A spiral spring in a drum balances a mill-drill's sliding head, and this fixed shaft carries both on the column's left side. Measured outward from that face, the 50 × 1.8 mm spring strip lies from 3.7 to 53.7 mm, with its inner end bent in to 6.2 mm from the axis and its first turn 9.9 mm in inside radius; the drum runs on a bronze ring of 38 mm bore from 0.5 to 3.5 mm and a 12 mm bush from 54 to 69 mm, and ends at 73 mm. The column is 100 mm wide, with a 12 mm bore through both side walls and a 6 mm dowel standing out 3.5 mm, 13.5 mm below the axis; the spring's torque reaches about 24 N·m, the drum's arm presses across the shaft with 240 N, 58 mm out, and 3,000 are needed yearly.

Two loads meet here: the spring tries to turn the shaft and the arm tries to bend it. A flange, 37.92 mm across and 3.5 mm thick, answers both. It seats on the column, carries the bronze ring, and takes the dowel, which sees 24/0.0135 = 1.8 kN at most, or 63 MPa in shear.

The shaft goes on through the column at 11.96 mm, to 3 mm short of its far face, and is drawn tight by an M10 thread there. At the column's face it bends with 240 N × 58 mm = 13.9 N·m, about 83 MPa without counting the flange's support.

The spring sits on a 19 mm barrel. Its end hooks into a 2.5 mm slot that is open outward, so the spring slides on sideways; the slot widens where the strip bends, and a notch in the flange lets the cutter past. A shoulder at 73.3 mm stops the outer washer, leaving the drum 0.3 mm free. C45 is turned, milled and blackened.

The model, in FreeCAD:

```python
"""Balance shaft. Clamped through the column and dowelled to it; the spring hooks into its slot, and the drum turns on its flange and on its end.

z = 0 is the column's left face; z points outward from it, and x points up.
"""

import FreeCAD as App
import Part
from FreeCAD import Vector

DOWEL_D = 6
DOWEL_EASY = DOWEL_D + 0.03
RUNNING = 0.04
COLUMN_HALF = 50
DRUM_L = 54
DRUM_FLOOR = 6
DRUM_HEX_L = 8
COIL_BEND = 3
COIL_Z = 3.7
TANG_SLOT = 2.5
TANG_SLOT_Y = COIL_BEND + 0.3
TANG_FLOOR = 5.7
TANG_STEP, TANG_STEP_Y = 8.2, 2.5  # where the tang bends out of its slot
FLANGE_NOTCH_W, FLANGE_NOTCH_FLOOR = 6, 15.5  # lets the slot's cutter past the shaft's flange
BALANCE_SHAFT_D, BALANCE_THREAD, ARM_PLAY = 12, 10, 0.3
MANDREL_D, MANDREL_L, MANDREL_FLANGE_D, MANDREL_FLANGE_T = 19, DRUM_L - 0.1, 38, 3.5
ARM_T = 5
ARM_Z = DRUM_L + DRUM_FLOOR
DRUM_END = ARM_Z + ARM_T + DRUM_HEX_L

MANDREL_DOWEL = Vector(-13.5, 0, 0)


def turn(points):
    """Revolves an outline of (radius, z)."""
    corners = [Vector(r, 0, z) for r, z in points]
    face = Part.Face(Part.makePolygon(corners + corners[:1]))
    return face.revolve(Vector(0, 0, 0), Vector(0, 0, 1), 360)


def tang_slot(x0, x1, z0, z1, y=TANG_SLOT_Y):
    """A slot with a round lower end about z0, open at z1."""
    r = TANG_SLOT / 2
    low_left, low_right = Vector(x0, y - r, z0), Vector(x0, y + r, z0)
    top_left, top_right = Vector(x0, y - r, z1), Vector(x0, y + r, z1)
    wire = Part.Wire([
        Part.Arc(low_left, Vector(x0, y, z0 - r), low_right).toShape(),
        Part.LineSegment(low_right, top_right).toShape(),
        Part.LineSegment(top_right, top_left).toShape(),
        Part.LineSegment(top_left, low_left).toShape(),
    ])
    return Part.Face(wire).extrude(Vector(x1 - x0, 0, 0))


right, end, journal = -2 * COLUMN_HALF, DRUM_END + ARM_PLAY, (BALANCE_SHAFT_D - RUNNING) / 2
stub, flange, mandrel = BALANCE_THREAD / 2, MANDREL_FLANGE_D / 2 - RUNNING, MANDREL_D / 2
outside = flange + 1  # the cutters run out past the flange

shaft = turn([(0, right - 14), (stub - 1, right - 14), (stub, right - 13), (stub, right + 3), (journal, right + 3), (journal, 0), (flange, 0), (flange, MANDREL_FLANGE_T),
              (mandrel, MANDREL_FLANGE_T), (mandrel, MANDREL_L), (journal, MANDREL_L), (journal, end), (stub, end), (stub, end + 10), (stub - 1, end + 11), (0, end + 11)])
shaft = shaft.cut(tang_slot(TANG_FLOOR, outside, COIL_Z, MANDREL_L))
shaft = shaft.cut(tang_slot(TANG_STEP, outside, COIL_Z, MANDREL_L, TANG_STEP_Y))
shaft = shaft.cut(Part.makeBox(outside - FLANGE_NOTCH_FLOOR, FLANGE_NOTCH_W, MANDREL_FLANGE_T, Vector(FLANGE_NOTCH_FLOOR, 0, 0)))
shaft = shaft.cut(Part.makeCylinder(DOWEL_EASY / 2, MANDREL_FLANGE_T, MANDREL_DOWEL))

result = shaft.removeSplitter()
Part.show(result)
```
